A robot's forearm turns its wrist through a long hollow shaft, made in two lengths. Design the front one.

From its front end, backwards:
1. It slides into a reducer's 32.04 mm input bore and rests on its bottom. A 4 × 4 × 10 mm key, 2 mm proud and centred at 10 mm, drives it.
2. A set screw in that input has a 3.5 mm point, which reaches 2 mm below the shaft's surface at 27 mm, opposite the key. It must hold the shaft endways.
3. The rear end is pressed 32 mm deep into a sleeve's 31.96 mm socket, whose bottom lies at 515 mm. A ball bearing round the sleeve, centred at 505 mm, carries this end.

Inside turns a 20 mm shaft with two 24 mm sleeves on it, which must pass through at assembly. Peak torque is 2.5 N·m, speed up to 3,000 rpm. The yearly need is 400.

What passes through decides the bore: 26.2 mm leaves 1.1 mm all round the 24 mm sleeves. With the 32 mm outside that the sockets ask for, the wall is 2.9 mm.

That is plenty for 2.5 N·m, which stresses the tube to less than 1 MPa. Stiffness against whirling matters more over 515 mm. Held at both ends, the bare tube would whirl near 19,000 rpm, well above 3,000, though the shafts inside it will lower that.

Hardened, ground hollow bar is sawn to length, so the long surface needs no further work. The key seat is 2 mm deep and leaves 0.9 mm beneath it; the key's force is only 2.5 / 0.016 = 156 N.

Opposite the key, a 3.6 mm hole takes the screw's point. The point ends within the wall and cannot touch the shaft inside. Ground tapers, 3 mm long, lead both ends in.

The model, in OpenSCAD:

```openscad
/* Shaft 4, its front length, along z. The front end, from which the brief measures backwards, is at z = 767, and the rear end at z = 252. */

$fn = 96;
eps = 0.01;

LEAD_IN = 0.5;

FOREARM_LENGTH = 920;

// A DIN 6885 key, sunk so deep in its shaft.
KEY_WIDTH = 4;
KEY_HEIGHT = 4;
KEY_LENGTH = 10;
KEY_SUNK = 2;

REDUCER_4_FLANGE_END = 36;
REDUCER_4_X = -131;
NOSE_X = FOREARM_LENGTH + REDUCER_4_X - REDUCER_4_FLANGE_END;

SHAFT_D = 32;
SHAFT_BORE = 26.2;
SHAFT_END = NOSE_X + 14;
SHAFT_TAPER = 3;  // length of the lead-in at each end

SLEEVE_STOP = 52;
SLEEVE_X = 200;  // from the front; shaft 4 slides on from behind, so its bearing stops short of the sleeves of shaft 5
SHAFT_START = SLEEVE_X + SLEEVE_STOP;

// a screw's point stands in a hole of shaft 4, and ties it to the reducer's input shaft
DOG_POINT = 3.5;
DOG_POINT_X = NOSE_X - 13;
DOG_HOLE_DEPTH = 3.5;

SHAFT_KEY_X = NOSE_X + 4;


module make_key() {
    linear_extrude(KEY_HEIGHT)
        hull()
            for (side = [-1, 1])
                translate([0, side * (KEY_LENGTH - KEY_WIDTH) / 2])
                    circle(d = KEY_WIDTH);
}

module key_at(z) {
    translate([SHAFT_D / 2 - KEY_SUNK, 0, z])
        rotate([90, 0, 90])
            make_key();
}

module drive_shaft(start, end) {
    r = SHAFT_D / 2;
    difference() {
        rotate_extrude()
            polygon([
                [SHAFT_BORE / 2, start],
                [r - LEAD_IN, start],
                [r, start + SHAFT_TAPER],
                [r, end - SHAFT_TAPER],
                [r - LEAD_IN, end],
                [SHAFT_BORE / 2, end]
            ]);
        key_at(SHAFT_KEY_X);
    }
}

module dog_point_hole() {
    translate([-SHAFT_D / 2 - eps, 0, DOG_POINT_X])
        rotate([0, 90, 0])
            cylinder(d = DOG_POINT + 0.1, h = DOG_HOLE_DEPTH + eps);
}

difference() {
    drive_shaft(SHAFT_START, SHAFT_END);
    dog_point_hole();
}
```
